This part carries the tail of a small air cylinder on a machine frame and lets it swing on a cross pin. Heights are from the frame face.

- Frame: two M4 socket head screws, 12.5 mm apart in the plane of swing; heads 7 mm across, seated flat.
- Pin: 3.98 mm diameter, axis 24 mm up, midway between the screws and square to their line. It must turn by hand.
- Cylinder tail: 7.74 to 7.96 mm wide, centred on the pin, with less than 0.8 mm of float.
- Cylinder cap: a flat face 6 mm from the pin axis, which must clear through 75 degrees each way from upright.
- Pin retainers: their inner faces are 12.95 mm apart; leave 0.3 to 0.9 mm of end play outside the part.
- Load: 79 N at the pin, push or pull, at any angle of the swing.
- Air: oil mist and condensation.
- Quantity: 20,000 a year, at low unit cost.

Two supports for the pin and a floor for the screws make a U, and at 20,000 a year a U is cheapest pressed from sheet. DC01 takes the bends; zinc plating protects it.

The gap is 8.3 mm, so the narrowest tail floats 0.56 mm. With 2 mm sheet the outside measures 12.3 mm, which leaves 0.65 mm of end play. The inside bend radius is only 0.5 mm, because the 7 mm screw heads need the 7.3 mm flat this leaves. It is tight for 2 mm sheet, so the bends need checking for cracks.

Each ear ends in a 5.5 mm radius about the pivot, 0.5 mm clear of the cap. Its flanks widen to the full 21 mm at the root, where bending peaks, and clear the cap to 77 degrees. The 21 mm also leaves 2 mm of metal beyond each 4.5 mm screw hole.

The pivot holes are pierced at 4.1 mm after forming, so they line up and have room for the zinc.

The part in CadQuery (millimetres):

```python
"""Bracket. The mounting face lies on z = 0, and the pivot runs along x."""

import cadquery as cq
from math import asin, atan2, cos, degrees, hypot, radians, sin

EYE_W = 8
PIVOT_D = 4
EYE_L = 6  # from the pivot to the face of the rear cap
SHEET = 2
GAP = EYE_W + 0.3
WIDTH = GAP + 2 * SHEET
BEND_R = 0.5  # coined tight, so that an ISO 4762 M4 head lies flat between the bends
BASE_L = 21
PIVOT_H = 24
NOSE_R = EYE_L - 0.5  # clears the cylinder's rear cap with all play taken up
ROOT_H = SHEET + BEND_R  # the bend ends and the taper begins
EAR_L = PIVOT_H - ROOT_H
TAPER = degrees(atan2(BASE_L / 2, EAR_L) - asin(NOSE_R / hypot(BASE_L / 2, EAR_L)))
EAR_HOLE_D = PIVOT_D + 0.1  # as pierced, with room for the zinc
ROLLOVER_R = 0.4  # the die side of the blank, which lies outside
MOUNT_D = 4.5  # ISO 273 clearance for M4
MOUNT_PITCH = 12.5

# Side outline: the base, and an ear that tapers to a round nose
nose_y = NOSE_R * cos(radians(TAPER))
nose_z = PIVOT_H + NOSE_R * sin(radians(TAPER))
bracket = (
    cq.Workplane("YZ", origin=(-WIDTH / 2, 0, 0))
    .moveTo(-BASE_L / 2, 0)
    .lineTo(BASE_L / 2, 0)
    .lineTo(BASE_L / 2, ROOT_H)
    .lineTo(nose_y, nose_z)
    .threePointArc((0, PIVOT_H + NOSE_R), (-nose_y, nose_z))
    .lineTo(-BASE_L / 2, ROOT_H)
    .close()
    .extrude(WIDTH)
)

# Rollover round the outer face of each ear
bracket = bracket.faces("|X").edges("not <Z").fillet(ROLLOVER_R)

# The U of one thickness, whose gap takes the cylinder's eye
gap = (
    cq.Workplane("XY", origin=(0, 0, SHEET))
    .box(GAP, 2 * BASE_L, 2 * PIVOT_H, centered=(True, True, False))
    .edges("|Y and <Z")
    .fillet(BEND_R)
)
channel = (
    cq.Workplane("XY")
    .box(WIDTH, 2 * BASE_L, 2 * PIVOT_H, centered=(True, True, False))
    .edges("|Y and <Z")
    .fillet(BEND_R + SHEET)
    .cut(gap)
)
bracket = bracket.intersect(channel)

# Pivot holes, pierced in line after forming
bracket = bracket.copyWorkplane(
    cq.Workplane("YZ", origin=(WIDTH / 2, 0, PIVOT_H))
).hole(EAR_HOLE_D)

# Mounting holes
bracket = (
    bracket.copyWorkplane(cq.Workplane("XY", origin=(0, 0, SHEET)))
    .rarray(1, MOUNT_PITCH, 1, 2)
    .hole(MOUNT_D)
)

result = bracket
```
